Each wheel of our rover needs an outer support that hangs from the bracket above the wheel and steadies the end of its axle. That makes four a year.

Take the axle's centre as datum.
- The bracket ends in an upright plate, 3 mm thick, whose outer face is 100 mm outboard of the wheel's middle. It has two upright slots for M5, centred 182 and 202 mm above the axle, with 1.5 mm of adjustment each way. Nuts can be held on its inner side.
- The axle runs in a bronze bush, 15.05 mm outside and 20 mm long, with a 19 mm flange on the wheel's side.
- The tyre's side is 50 mm outboard of the wheel's middle.

Allow 90 N fore and aft at the bush, and 240 N up or down, since side forces on the tyre tilt the axle. Stay within 20 mm below the axle, to clear stones.

A straight support 230 mm long with two bolts and one bush is a job for bought square tube: 20 × 20 × 2 mm 6061, sawn, drilled and anodised. The 20 mm side gives the bush its full length in two walls.

The worst bending is fore and aft at the lower bolt: 90 N × 182 mm = 16.4 N m. Over about 770 mm³ that is 21 MPa, so nothing thicker is needed.

The bush seat is reamed to 15 mm through both walls, for a light press fit. The tube runs 14 mm past the axle's centre, which leaves 6.5 mm of metal below the hole.

At the top, 5.5 mm holes go through the inner wall only. Opposite them, 9 mm holes let the M5 cap heads pass. The screws thus clamp one wall flat on the bracket and can't crush the tube.

The part in build123d (millimetres):

```python
"""Fork leg. x points up from the axle's centre and z outboard; z = 0 is the tube's middle, 110 mm outboard of the wheel's middle."""

from collections import namedtuple
from math import radians, tan
from build123d import *

X, Y, Z = Vector(1, 0, 0), Vector(0, 1, 0), Vector(0, 0, 1)
PITCH = {2.5: 0.45, 3: 0.5, 4: 0.7, 5: 0.8, 6: 1, 6.35: 1.27, 8: 1.25, 12: 1.75}
CLEARANCE = {2.5: 2.9, 3: 3.4, 4: 4.5, 5: 5.5, 6: 6.6, 8: 9}
DRILL_POINT = 118
EDGE_BREAK = 0.3  # on the tube's sawn ends
BRACKET_TOP = 220
FORK, FORK_WALL, FORK_FOOT, FORK_BOLTS = 20, 2, -14, (BRACKET_TOP - 18, BRACKET_TOP - 38)
BUSH_D = 15


def frame(origin=(0, 0, 0), z=Z, x=None):
    """A place whose z axis points along z."""
    z = Vector(z)
    return Plane(origin, x_dir=x or (X - z * z.X if abs(z.X) < 0.9 else Y - z * z.Y), z_dir=z).location


Hole = namedtuple("Hole", "at way d depth kind blind sink")


def holes(points, way, d, depth, kind="cut", blind=False, sink=0):
    """Holes that enter at the points. kind: cut with the outline, drill, recess (it ends in the drill's point), tap or ream; sink: the diameter of a countersink."""
    return [Hole(Vector(p), Vector(way), d, depth, kind, blind, sink) for p in points]


def clear(points, way, screw, depth, kind="cut"):
    return holes(points, way, CLEARANCE[screw], depth, kind)


def pilot(hole):
    """Diameter and depth, to its shoulder, of the drill that goes before a blind thread."""
    return hole.d - PITCH[hole.d], hole.depth + 3 * PITCH[hole.d]


def drill(*tables):
    """Cuts the holes into the part that is being built."""
    tools = []
    for hole in (h for table in tables for h in table):
        r = hole.d / 2
        mouth = [(hole.sink / 2, -1), (hole.sink / 2, 0), (r, hole.sink / 2 - r)] if hole.sink else [(r, 0)]
        end = [(r, hole.depth), (0, hole.depth + r / tan(radians(DRILL_POINT / 2)) * (hole.kind == "recess"))]
        if hole.blind and hole.kind == "tap":
            d, depth = pilot(hole)
            end = [(r, hole.depth), (d / 2, hole.depth), (d / 2, depth), (0, depth + d / 2 / tan(radians(DRILL_POINT / 2)))]
        section = Face(Wire.make_polygon([(a, 0, b) for a, b in [(0, mouth[0][1]), *mouth, *end]]))
        tools.append(frame(hole.at, hole.way) * Solid.revolve(section, 360, Axis.Z))
    add(tools, mode=Mode.SUBTRACT)


def square_tube(width, height, wall, start, end):
    """A length of box section along x, its ends deburred."""
    with BuildSketch(Plane.YZ.offset(start)) as sketch:
        Rectangle(width, height)
        Rectangle(width - 2 * wall, height - 2 * wall, mode=Mode.SUBTRACT)
    tube = extrude(sketch.sketch, amount=end - start)
    chamfer(tube.edges().filter_by(Plane.YZ), EDGE_BREAK)


FORK_HOLES = clear([(z, 0, -FORK / 2) for z in FORK_BOLTS], Z, 5, FORK_WALL, "drill")
FORK_ACCESS = holes([(z, 0, FORK / 2) for z in FORK_BOLTS], -Z, 9, FORK_WALL, "drill")  # the heads pass, and clamp the inner wall only
FORK_SEAT = holes([(0, 0, FORK / 2)], -Z, BUSH_D, FORK, "ream")

with BuildPart() as leg:
    square_tube(FORK, FORK, FORK_WALL, FORK_FOOT, BRACKET_TOP - 4)
    drill(FORK_HOLES, FORK_ACCESS, FORK_SEAT)

result = leg.part
```
